In a small robot the phone is pushed down onto a Micro-USB plug that sits in a pocket of the plastic body. This part holds the plug up from below against a docking push of 35 N. The plug's grip is 10 x 6 mm and ends flush with the flat underside of the body; a cable relief of 5.2 mm diameter comes out of its middle. Pilot holes for two 2.2 mm tapping screws lie 9 mm to either side of the plug's centre, in line with its long side. The cable already has its plugs on at both ends when the part goes on, from the rear. Twenty a year, indoors.

Because the cable can't be threaded through a hole, the keeper is a fork: a 24 x 12 mm plate with a slot 5.4 mm wide, open to one side, that slips round the 5.2 mm relief. The slot ends round the plug's centre, so the plate supports the grip on both sides of the cable.

The weak place is the bridge behind the slot, 3.3 mm wide. Each side of the grip presses with 17.5 N, about 5.1 mm from its screw, which makes 89 N mm. At 3 mm thickness the bridge has a section modulus of 5 mm³ and sees 18 MPa, which solid ABS bears.

I print it flat and solid, so that this bending runs along the layers. The two screw holes are 2.5 mm, clear of the screws' threads.

The part in FreeCAD (millimetres):

```python
"""Plug keeper. A fork under the phone's plug, which takes the push of docking"""

import FreeCAD as App
import Part
from FreeCAD import Vector

WALL = 2
KEEPER_L = 24
KEEPER_W = 12
KEEPER_T = 3
KEEPER_SCREWS = 18
KEEPER_AT = [(x * KEEPER_SCREWS / 2, 0) for x in (-1, 1)]
RELIEF_D = 5.2
FIT = 0.2
TAP_CLEAR = 2.5

keeper = Part.makeBox(KEEPER_L, KEEPER_W, KEEPER_T, Vector(-KEEPER_L / 2, -KEEPER_W / 2, -KEEPER_T))
keeper = keeper.makeFillet(WALL, [e for e in keeper.Edges if e.BoundBox.ZLength > KEEPER_T / 2])

r = (RELIEF_D + FIT) / 2
slot = Part.Wire([
    Part.LineSegment(Vector(-r, KEEPER_W, 0), Vector(-r, 0, 0)).toShape(),
    Part.Arc(Vector(-r, 0, 0), Vector(0, -r, 0), Vector(r, 0, 0)).toShape(),
    Part.LineSegment(Vector(r, 0, 0), Vector(r, KEEPER_W, 0)).toShape(),
    Part.LineSegment(Vector(r, KEEPER_W, 0), Vector(-r, KEEPER_W, 0)).toShape(),
])
keeper = keeper.cut(Part.Face(slot).extrude(Vector(0, 0, -KEEPER_T)))

for x, y in KEEPER_AT:
    keeper = keeper.cut(Part.makeCylinder(TAP_CLEAR / 2, KEEPER_T, Vector(x, y, -KEEPER_T)))

result = keeper
Part.show(result)
```
